Rear cover of a robot's torso, behind a leaning screen; 100 a year, painted, indoors. Datum: floor and the round pedestal's axis; y rearward, in mm.
- Meets the front cover on a plane from y −327, z 738 (366 wide) to y 114, z 1362 (370 wide).
- From z 950 to its top at z 1154, the pedestal's front lies 18 behind that plane.
- Rests on a plate at z 1156: M4 at (±100, 40), (±45, 95). Two columns pass through, 30 wide, from y 9 to 47, at x ±60; cables pass at (0, 75).
- Near its foot, M4 threads in two steel tails, 26 wide, at x ±54, 85 up the joint plane. From 105 up, the tails lean off the cover by 7 degrees.
- A service hatch, 300 × 92, leans 15 degrees about a middle at y 174, z 1244; M4 at 280 × 56, into two tapped steel strips, 16 × 72 × 4, bonded inside the cover. It carries a stop button that is struck by hand, and needs an opening of 254 × 72.
- Cooling air enters behind the screen's lower part.

A cover of 370 by 764 mm, at 100 a year, suits vacuum-formed ABS with a 3 mm wall. The sheet is drawn over a raised tool and pulled off square to the joint plane, so the sides have 2.5 degrees of draft.

Low down, the shell lies only 14 mm behind the joint, 4 mm clear of the pedestal. Above z 1156 it steps out over the plate to a depth of about 166 mm. The step has a 10 mm radius at its inner corner, which lets the sheet follow and passes 1.8 mm from the pedestal's top edge. A 20 mm radius would be easier on the sheet, but would leave only 0.7 mm there, less than two formed covers may vary.

A flat 100 mm long takes the hatch. Its opening is routed along the pull, and the round holes are cut in a jig. The pull lies 50 degrees off square to the hatch, so through the 3 mm wall an opening cut 72 mm high would clear only 68.4 mm of the 72 needed. Its lower edge is therefore cut 3.6 mm lower, where the hatch still laps it by 6 mm. The column holes are 50 mm, since the section's corners lie 24.2 mm from its middle. Nine 8 mm vents sit behind the screen's foot, at x 0, ±20, ±80, ±100 and ±120. In an unbroken row from −80 to 80, the steel tails would all but shut the two at x ±60 and cover a third of those at ±40, together 30% of the vents' area. The edge stops 0.3 mm short of the joint, so the painted covers don't grind together.

CAD program (build123d, mm):

```python
"""Torso back. The finished solid's origin is the middle of the joint plane's lower edge, at y -327, z 738 from the brief's datum; its y runs up that plane, and its z forward, square to it."""

import functools
import math
from build123d import *

SIDES = (1, -1)
UNDER = (Align.CENTER, Align.CENTER, Align.MAX)
CLEAR = {2.2: 2.4, 2.9: 3.2, 3: 3.4, 4: 4.5, 5: 5.5, 6: 6.6}  # clearance holes
WALL = 3  # formed ABS shells


def sin(angle):
    return math.sin(math.radians(angle))


def cos(angle):
    return math.cos(math.radians(angle))


def tan(angle):
    return math.tan(math.radians(angle))


def grid(x, y, centre=(0, 0)):
    return [(centre[0] + i * x / 2, centre[1] + j * y / 2) for i in SIDES for j in SIDES]


def paired(*points):
    return [(side * x, y) for side in SIDES for x, y in points]


SEAM = 0.3  # each formed shell stops this far short of a joint
COLUMN_X = 60
COLUMN_Y = 32
TUBES = paired((COLUMN_X, COLUMN_Y))
PLATE_T = 3
WAIST_SCREWS, WAIST_LEAD, WAIST_HOLE = paired((100, 40), (45, 95)), (0, 75), 50
PAD_PLATE_T = 8
LEAN = 28  # of the screen, from upright
SCREEN_Z = 755
TORSO_W, TORSO_Z, TORSO_TOP, TORSO_EDGE_R, FACET = 365, 738, 1378, 5, 16
CHIN_BAR = 11  # bezel under the screen
CROWN_Y, CROWN_R = 60, 100
CROWN_Z = TORSO_TOP - CROWN_R
FRONT_DRAFT, BACK_DRAFT = 1.2, 2.5
SILL_SLOPE, NAPE_ANGLE, NAPE_SLOPE = 37.5, 33, 37.5  # where the two shells meet, below and above
NAPE_R, HATCH_LEAN, HATCH_FLAT, WAIST_Z, WAIST_R, BACK_DEPTH = 130, 15, 100, 1156, 10, 14  # the back; a larger WAIST_R comes too near the pedestal's top edge
SCREEN_Y = CROWN_Y - CROWN_R * cos(LEAN) - (CROWN_Z + CROWN_R * sin(LEAN) - SCREEN_Z) * tan(LEAN)
SCREEN = Plane((0, SCREEN_Y, SCREEN_Z), (1, 0, 0), (0, -cos(LEAN), sin(LEAN)))
TOE = (SCREEN_Y - CHIN_BAR * sin(LEAN), SCREEN_Z - CHIN_BAR * cos(LEAN))
SILL = (TOE[0] + (TOE[1] - TORSO_Z) / tan(SILL_SLOPE), TORSO_Z)
NAPE = (CROWN_Y + CROWN_R * sin(NAPE_ANGLE), CROWN_Z + CROWN_R * cos(NAPE_ANGLE))
PARTING_LEAN = math.degrees(math.atan2(NAPE[0] - SILL[0], NAPE[1] - SILL[1]))
PARTING = Plane((0, *SILL), (1, 0, 0), (0, -cos(PARTING_LEAN), sin(PARTING_LEAN)))
HATCH_TOP = (NAPE[0] + NAPE_R * (cos(HATCH_LEAN) - sin(NAPE_SLOPE)), NAPE[1] - NAPE_R * (cos(NAPE_SLOPE) - sin(HATCH_LEAN)))
HATCH = Plane((0, HATCH_TOP[0] + HATCH_FLAT / 2 * sin(HATCH_LEAN), HATCH_TOP[1] - HATCH_FLAT / 2 * cos(HATCH_LEAN)), (-1, 0, 0), (0, cos(HATCH_LEAN), sin(HATCH_LEAN)))
HATCH_OPENING = (254, 72)
HATCH_SCREWS = grid(280, 56)
VESA_BACK = 33
TOE_R = TORSO_EDGE_R + 0.5
VENTS, VENT_D = [(x, 110) for x in (-120, -100, -80, -20, 0, 20, 80, 100, 120)], 8  # under the screen, clear of the steel tails
RAIL_X = 70
TAIL_W = 26
TAIL_SCREW = 20


def bore(places, d, depth, above=0):
    """Holes that go down from each place."""
    with Locations(*[place * Pos(0, 0, above) for place in places]):
        Cylinder(d / 2, depth + above, align=UNDER, mode=Mode.SUBTRACT)


def spots(points, z=0, frame=Location(), down=False):
    return [frame * Pos(x, y, z) * Rot(180 * down, 0, 0) for x, y in points]


def outline(points, mode=Mode.ADD):
    """A polygon in the open sketch; a third number rounds that corner."""
    with BuildSketch(mode=Mode.PRIVATE) as shape:
        corners = [p[:2] for p in points]
        turn = sum(a[0] * b[1] - a[1] * b[0] for a, b in zip(corners, corners[1:] + corners[:1]))
        Polygon(*corners[::1 if turn > 0 else -1], align=None)
        for x, y, r in (p for p in points if len(p) > 2):
            fillet(shape.vertices().sort_by_distance((x, y, 0))[0], r)
    add(shape.sketch, mode=mode)


def on_screen(s, depth):
    point = SCREEN.from_local_coords((0, s, -depth))
    return point.Y, point.Z


def side_plane(front):
    """The left side of a torso shell, with its draft; the two meet on the parting."""
    ahead = Plane(SCREEN.from_local_coords((TORSO_W / 2, 0, 0)), z_dir=Vector(1, 0, 0) + SCREEN.z_dir * tan(FRONT_DRAFT))
    if front:
        return ahead
    low, high = (Vector(TORSO_W / 2 - SCREEN.to_local_coords(Vector(0, *p)).Z * tan(FRONT_DRAFT), *p) for p in (SILL, NAPE))
    return Plane(low, z_dir=(Vector(-tan(BACK_DRAFT), 0, 0) - PARTING.z_dir).cross(high - low))


@functools.cache
def torso_body(front, inset, past=12):
    """The solid of the front or back shell, running on past the parting."""
    with BuildPart() as body:
        with BuildSketch(Plane.YZ) as profile:
            with BuildLine():
                slope = NAPE_ANGLE if front else NAPE_SLOPE
                nape, down = Vector(*NAPE) - Vector(sin(slope), cos(slope)) * inset, Vector(cos(slope), -sin(slope))
                if front:
                    crown = JernArc(nape, -down, CROWN_R - inset, NAPE_ANGLE + 90 - LEAN)
                    sill = Vector(cos(SILL_SLOPE), -sin(SILL_SLOPE))
                    toe = Vector(*TOE) + (sill + Vector(sin(LEAN), cos(LEAN))) * (inset / cos(SILL_SLOPE - LEAN))
                    end = Vector(*SILL) + Vector(sin(SILL_SLOPE), cos(SILL_SLOPE)) * inset + sill * past
                    Polyline(crown @ 1, toe, end, nape + down * past, nape)
                    corners = [(toe, TOE_R - inset)]
                else:
                    neck = JernArc(nape, down, NAPE_R - inset, NAPE_SLOPE + HATCH_LEAN - 90)
                    flat = Line(neck @ 1, neck @ 1 + (neck % 1) * HATCH_FLAT)
                    hip = JernArc(flat @ 1, flat % 1, ((flat @ 1).Y - WAIST_Z - inset) / (1 + sin(HATCH_LEAN)), -90 - HATCH_LEAN)
                    heel = Vector(SILL[0] + (BACK_DEPTH - inset) / cos(PARTING_LEAN) + inset * tan(PARTING_LEAN), TORSO_Z + inset)
                    waist = heel + Vector(tan(PARTING_LEAN), 1) * (WAIST_Z - TORSO_Z)
                    Polyline(hip @ 1, waist, heel, (SILL[0] - past / cos(PARTING_LEAN), TORSO_Z + inset), nape - down * past, nape)
                    corners = [(heel, 2 * TORSO_EDGE_R - inset), (waist, WAIST_R + inset)]
            make_face()
            for corner, r in corners:
                fillet(profile.vertices().sort_by_distance(corner)[0], r)
        extrude(amount=TORSO_W, both=True)
        left = side_plane(front).offset(-inset)
        for side in SIDES:
            plane = Plane((side * left.origin.X, left.origin.Y, left.origin.Z), z_dir=(side * left.z_dir.X, left.z_dir.Y, left.z_dir.Z))
            split(bisect_by=plane, keep=Keep.BOTTOM)
        for side in SIDES:
            rim = body.faces().sort_by(Axis.X)[-(side > 0)].edges().sort_by(lambda e: PARTING.to_local_coords(e.center()).Z * (1 if front else -1))[1:]
            fillet(rim, max(TORSO_EDGE_R - inset, 2.5))
        for side in SIDES if front else ():
            split(bisect_by=Plane((side * (TORSO_W / 2 + 1.5 - FACET), 0, TORSO_TOP), z_dir=(side, 0, 1)).offset(-inset), keep=Keep.BOTTOM)
    return PARTING.location.inverse() * body.part


def in_shell(places):
    return [PARTING.location.inverse() * place for place in places]


TAIL_BEND, TAIL_DEPTH = PARTING_LEAN - LEAN, VESA_BACK + PLATE_T
TAIL_KNEE = (TAIL_DEPTH * cos(TAIL_BEND) - PARTING.to_local_coords(SCREEN.origin).Z - BACK_DEPTH + WALL) / sin(TAIL_BEND)  # how far up the screen a rail's tail meets the back shell
TAIL_X = RAIL_X - PLATE_T - TAIL_W / 2
BACK_PLACES = spots(paired((TAIL_X, PARTING.to_local_coords(Vector(0, *on_screen(TAIL_KNEE, TAIL_DEPTH))).Y - TAIL_SCREW)), -BACK_DEPTH, PARTING.location, down=True)
BACK_HOLES = ([(place, WAIST_HOLE) for place in spots([(x, y - PAD_PLATE_T / 2) for x, y in TUBES] + [WAIST_LEAD], WAIST_Z, down=True)]
              + [(place, CLEAR[4]) for place in spots(WAIST_SCREWS, WAIST_Z, down=True) + spots(HATCH_SCREWS, 0, HATCH.location) + BACK_PLACES]
              + [(place, VENT_D) for place in spots(VENTS, -BACK_DEPTH, PARTING.location, down=True)])


def opening(plane, size, centre=(0, 0)):
    """Corners of a window that is routed along the pull, as seen along it."""
    corners = [PARTING.to_local_coords(plane.from_local_coords(p)) for p in grid(*size, centre)]
    (x0, x1), (y0, y1) = ((min(v), max(v)) for v in zip(*[(c.X, c.Y) for c in corners]))
    return [(x0, y0, 3), (x1, y0, 3), (x1, y1, 3), (x0, y1, 3)]


HATCH_SKEW = WALL * tan(PARTING_LEAN + HATCH_LEAN)  # the pull runs aslant through the wall, so the opening's lower edge is cut this much lower
HATCH_WINDOW = opening(HATCH, (HATCH_OPENING[0], HATCH_OPENING[1] + HATCH_SKEW), (0, -HATCH_SKEW / 2))
front = False
window = HATCH_WINDOW
drilled = BACK_HOLES

with BuildPart() as shell:
    add(torso_body(front, 0))
    add(torso_body(front, WALL), mode=Mode.SUBTRACT)
    split(bisect_by=Plane.XY.offset(SEAM if front else -SEAM), keep=Keep.TOP if front else Keep.BOTTOM)
    with BuildSketch():
        outline(window)
    extrude(amount=300 if front else -300, mode=Mode.SUBTRACT)
    for place, d in drilled:
        bore(in_shell([place]), d, 9, 2)

result = shell.part
```
